This gear sits on the shaft of a small motor that turns a floor robot's side brush. The shaft is 2 mm in diameter, with a knurl raised to 2.04 mm over 3.2 mm of its length. It drives a plastic wheel of 54 teeth, module 0.5, 20° pressure angle, profile shift -0.4 and 3 mm face, at a centre distance of 15.75 mm; the ratio must be 6:1. It runs at about 5,100 rpm, and at a stall it passes 4 mN m. It works greased in a closed case. With two drives in each robot, 100,000 are needed a year.

Six to one against 54 teeth gives 9 teeth. So few would be cut away at the root, so I shift the profile by +0.4, which removes most of that; the wheel's -0.4 cancels it and the centre distance stays standard. The tip diameter is 5.9 mm and the root 3.65 mm, which leaves 0.8 mm of metal round the 2 mm bore. That ring must hold a press fit on the knurl, 0.04 mm over size, without creeping loose, and brass does this where a plastic ring so thin might relax. The tooth load is only 4 / 2.25 = 1.8 N. Free-cutting C360 bar is turned, reamed and hobbed. The face is 3.6 mm, 0.6 mm more than the wheel's, so the full tooth meets even if the pinion is pressed on slightly off its place.

The part in OpenSCAD (millimetres):

```openscad
// Side pinion.

$fn = 96;

SHIFT = 0.4;
BACKLASH = 0.06;
SIDE_MODULE = 0.5;
SIDE_PINION_Z = 9;
PINION_FACE = 3.6;
SMALL_SHAFT = 2;
FLANK_STEPS = 12;

function polar(r, angle) = r * [cos(angle), sin(angle)];

function involute(a) = tan(a) - a * PI / 180;

// Centre of the circle through three points.
function centre(a, b, c) =
    let (p = b - a, q = c - a, pp = p * p, qq = q * q)
    a + [q.y * pp - p.y * qq, p.x * qq - q.x * pp] / (2 * cross(p, q));

// Points of the arc from a through b to c.
function arc(a, b, c, steps = FLANK_STEPS) =
    let (o = centre(a, b, c), p = a - o, q = c - o, sweep = atan2(cross(p, q), p * q))
    [for (i = [0 : steps])
        let (t = sweep * i / steps)
        o + [p.x * cos(t) - p.y * sin(t), p.x * sin(t) + p.y * cos(t)]];

module hole(d, z0, z1) {
    translate([0, 0, z0])
        cylinder(d = d, h = z1 - z0);
}

// Outline of a 20 degree involute spur gear, with a tooth on +x.
module teeth(size, count, shift) {
    angle = 20;
    pitch = size * count / 2;
    base = pitch * cos(angle);
    tip = pitch + size * (1 + shift);
    root = pitch - size * (1.25 - shift);
    thickness = size * (PI / 2 + 2 * shift * tan(angle)) - BACKLASH;
    middle = (max(base, root) + tip) / 2;
    step = 360 / count;

    function half(r) =
        (thickness / 2 / pitch + involute(angle) - involute(acos(min(base / r, 1)))) * 180 / PI;

    polygon([
        for (k = [0 : count - 1])
            let (at = k * step)
            each concat(
                arc(polar(root, at - half(root)), polar(middle, at - half(middle)), polar(tip, at - half(tip))),
                arc(polar(tip, at + half(tip)), polar(middle, at + half(middle)), polar(root, at + half(root)))
            )
    ]);
}

difference() {
    linear_extrude(height = PINION_FACE)
        teeth(SIDE_MODULE, SIDE_PINION_Z, SHIFT);
    hole(SMALL_SHAFT, -1, 5);
}
```
